Close the underside of a slim model-aircraft servo that drops through a 22 x 8.3 mm cut-out; 100,000 are needed a year. From the middle of the underside, with x toward the output, the 21.7 x 8 mm case above ends at z = 4 where x is below -2.6 and at z = 5.8 beyond, and four 1 mm thread-forming screws come down at (±9.9, ±3.05) to z = 1.8 and must find their hold here. Inside stand a 6 mm motor at (-3.52, 0.15), whose 5.2 mm rear cap ends at z = 0.45, and a circuit board at x = -8.4 with its foot at z = 0.7; three 0.3 mm wires pass the motor on its -y side, out to y = -3.18, and are in place before this part goes on; a lead 2.1 x 0.7 mm runs down the +y face at x = -6.85 within the outline, and the part lines up with inner faces above it at y = -3.32 and 2.57 there, and with a 4.1 mm wide lip at x = 9.65 to 10.2 that hangs to z = 5.2.

The part is a thin tub that has to hold four screws, so it is moulded in PA6, which fills 0.6 mm walls and takes formed threads. Its rim steps from 4 to 5.8 mm to meet both neighbours.

The screws pass 1.15 mm clearance holes down to z = 4 and then 0.8 mm pilots down to 1.2. All four therefore get the same 2 mm or so of thread, whichever side of the step they are on.

The floor is raised by 0.3 mm round the motor, and a 5.4 mm seat sinks through it to z = 0.4. That locates the rear cap and leaves 0.05 mm under it.

A channel 2.3 mm wide and 0.7 mm deep takes the lead inside the outline. Two ribs rise 0.6 mm past the low seam and stand 0.05 mm off the inner faces above, so the joint lines up before the screws bite. The end wall locates on the hanging lip. Both ends are rounded to 1.3 mm underneath, which helps the servo into its cut-out.

The model, in FreeCAD:

```python
"""Bottom section."""

import math
import FreeCAD as App
import Part
from FreeCAD import Vector


def polar(radius, degrees, about=(0, 0)):
    return about[0] + radius * math.cos(math.radians(degrees)), about[1] + radius * math.sin(math.radians(degrees))


LENGTH, WIDTH, CORNER = 21.7, 8, 0.7
WALL = 0.6
DRAFT = 0.5
PLAY, FIT = 0.05, 0.2  # a side at lips, and in slots and pockets that only hold
LEAD_IN = 0.15
HEEL = 1.3  # radius under both ends
STEP_X, LOW_SEAM, UPPER_SEAM = -2.6, 4, 12.7
PLATE_Z = 5.8
LIP, LIP_RISE = 0.55, 0.6  # locating lips behind the lower seam
CHANNEL_X, CHANNEL_WIDTH, CHANNEL_DEPTH = -6.85, 2.3, 0.75  # for the lead, in the back face
SCREW_X, SCREW_Y = 9.9, 3.05
SCREWS = [(x, y) for x in (-SCREW_X, SCREW_X) for y in (-SCREW_Y, SCREW_Y)]
SCREW_HOLE = 1.15
SCREW_PILOT = 0.8
PILOT_END = 1.2
POST = 0.95  # from a screw's axis to the inner faces of its corner post
MOTOR_CENTRES, SHORT_CENTRES, OUTPUT_CENTRES = 2.66, 3.85, 4.3
MOTOR_ANGLE, SHORT_ANGLE = 153, 196  # of the motor from the short pin, and of the short pin from the gear pin
AXIS_X = (LENGTH - WIDTH) / 2
PIN_X = AXIS_X - OUTPUT_CENTRES
SHORT_PIN_AT = polar(SHORT_CENTRES, SHORT_ANGLE, (PIN_X, 0))
MOTOR_AT = polar(MOTOR_CENTRES, MOTOR_ANGLE, SHORT_PIN_AT)
DECK_Z = 10.45
MOTOR_D = 6
MOTOR_LENGTH = 10
CAP_D = 5.2


def lean(height):
    """How far a drafted wall moves in over that height."""
    return height * math.tan(math.radians(DRAFT))


def drafted_block(length, width, wide_z, narrow_z, corner=0, at=(0, 0)):
    """A block of that size at wide_z, drafted toward narrow_z, with rounded upright edges."""
    height = abs(narrow_z - wide_z)
    x, y = length / 2, width / 2
    x2, y2 = x - lean(height), y - lean(height)
    # a wedge narrows along its y axis, which is then turned upright
    block = Part.makeWedge(-x, 0, -y, -y2, -x2, x, height, y, y2, x2)
    if corner:
        block = block.makeFillet(corner, [e for e in block.Edges if abs(e.CenterOfMass.y - height / 2) < 0.01])
    block.rotate(Vector(0, 0, 0), Vector(1, 0, 0), 90 if narrow_z > wide_z else -90)
    block.translate(Vector(at[0], at[1], wide_z))
    return block


def room(mouth, floor, wall, x0=-LENGTH, x1=LENGTH, channel=False):
    """The inside of the case from x0 to x1: within the walls and corner posts, and behind the lead's channel. It narrows from mouth to floor."""
    x0, x1 = max(x0, wall - LENGTH / 2), min(x1, LENGTH / 2 - wall)
    grown = wall + lean(abs(floor - mouth))
    post = POST + grown - WALL
    inside = drafted_block(x1 - x0, WIDTH - 2 * wall, mouth, floor, at=((x0 + x1) / 2, 0))
    for x, y in SCREWS:
        at = (x + math.copysign(post, x), y + math.copysign(post, y))
        inside = inside.cut(drafted_block(4 * post, 4 * post, floor, mouth, post, at))
    if channel:
        at = (CHANNEL_X + CHANNEL_WIDTH / 2 + WALL - LENGTH / 2, WIDTH - CHANNEL_DEPTH - grown)
        inside = inside.cut(drafted_block(LENGTH, WIDTH, floor, mouth, 1.5 * WALL, at))
    return inside


def lead_channel(z0, z1):
    return drafted_block(CHANNEL_WIDTH, 2 * CHANNEL_DEPTH, z0, z1, at=(CHANNEL_X, WIDTH / 2))


def bore(d, z_mouth, z_end, lead_in=LEAD_IN, at=(0, 0)):
    """A round hole down along z with a lead-in at its mouth, as a solid to subtract."""
    z = z_mouth - lead_in
    hole = Part.makeCylinder(d / 2, z - z_end, Vector(at[0], at[1], z_end))
    return hole.fuse(Part.makeCone(d / 2, d / 2 + lead_in, lead_in, Vector(at[0], at[1], z)))


def bar(x, section, length):
    """A bar along x from that x, with a section of (y, z) points."""
    points = [Vector(x, y, z) for y, z in section]
    return Part.Face(Part.makePolygon(points + points[:1])).extrude(Vector(length, 0, 0))


bottom = drafted_block(LENGTH, WIDTH, PLATE_Z, 0)
bottom = bottom.makeFillet(HEEL, [e for e in bottom.Edges if abs(e.CenterOfMass.y) < 0.01 and abs(e.CenterOfMass.z) < 0.01])
bottom = bottom.makeFillet(CORNER, [e for e in bottom.Edges if abs(e.CenterOfMass.y) > WIDTH / 4 and e.CenterOfMass.z < PLATE_Z - WALL])

heeled = Part.makeBox(LENGTH - WALL, 2 * WIDTH, 2 * PLATE_Z, Vector((WALL - LENGTH) / 2, -WIDTH, WALL))
heeled = heeled.makeFillet(HEEL, [e for e in heeled.Edges if abs(e.CenterOfMass.y) < 0.01 and abs(e.CenterOfMass.z - WALL) < 0.01])
bottom = bottom.cut(room(PLATE_Z, WALL, WALL, channel=True).common(heeled))

# step in the seam
bottom = bottom.cut(Part.makeBox(LENGTH, 2 * WIDTH, PLATE_Z, Vector(STEP_X - LENGTH, -WIDTH, LOW_SEAM)))

# seat of the motor's rear cap, sunk into the floor
seat_length, seat_width = CAP_D + 2 * WALL, WIDTH - WALL
seat = Part.makeBox(seat_length, seat_width, WALL / 2, Vector(MOTOR_AT[0] - seat_length / 2, -seat_width / 2, WALL))
bottom = bottom.fuse(seat).removeSplitter()
bottom = bottom.cut(bore(CAP_D + FIT, 1.5 * WALL, DECK_Z - MOTOR_LENGTH - PLAY, 2 * PLAY, MOTOR_AT))
bottom = bottom.cut(lead_channel(0, LOW_SEAM))

for z, way in ((LOW_SEAM, -1), (PLATE_Z, 1)):  # lead-ins on the wall that slides over the wires beside the motor
    y = WALL - WIDTH / 2
    bottom = bottom.cut(bar(STEP_X, [(y - LEAD_IN, z), (y + PLAY, z), (y + PLAY, z - WALL)], way * MOTOR_D / 2))

# Two ribs rise past the seam and locate in the middle section
for face, way in ((-WIDTH / 2 + WALL, 1), (WIDTH / 2 - CHANNEL_DEPTH - WALL, -1)):
    stand_off = lean(UPPER_SEAM - LOW_SEAM) + PLAY
    section = [(0, WALL), (0, LOW_SEAM), (stand_off, LOW_SEAM), (stand_off + PLAY, LOW_SEAM + LIP_RISE), (LIP, LOW_SEAM + LIP_RISE), (LIP + PLAY, WALL)]
    rib = bar(CHANNEL_X - WALL / 2, [(face + way * y, z) for y, z in section], WALL)
    bottom = bottom.fuse(rib).removeSplitter()

for at in SCREWS:  # pilot holes: the screws form their thread in the lower part
    bottom = bottom.cut(bore(SCREW_PILOT, LOW_SEAM, PILOT_END, at=at))
    bottom = bottom.cut(bore(SCREW_HOLE, PLATE_Z, LOW_SEAM, PLAY, at))

result = bottom.removeSplitter()
Part.show(result)
```
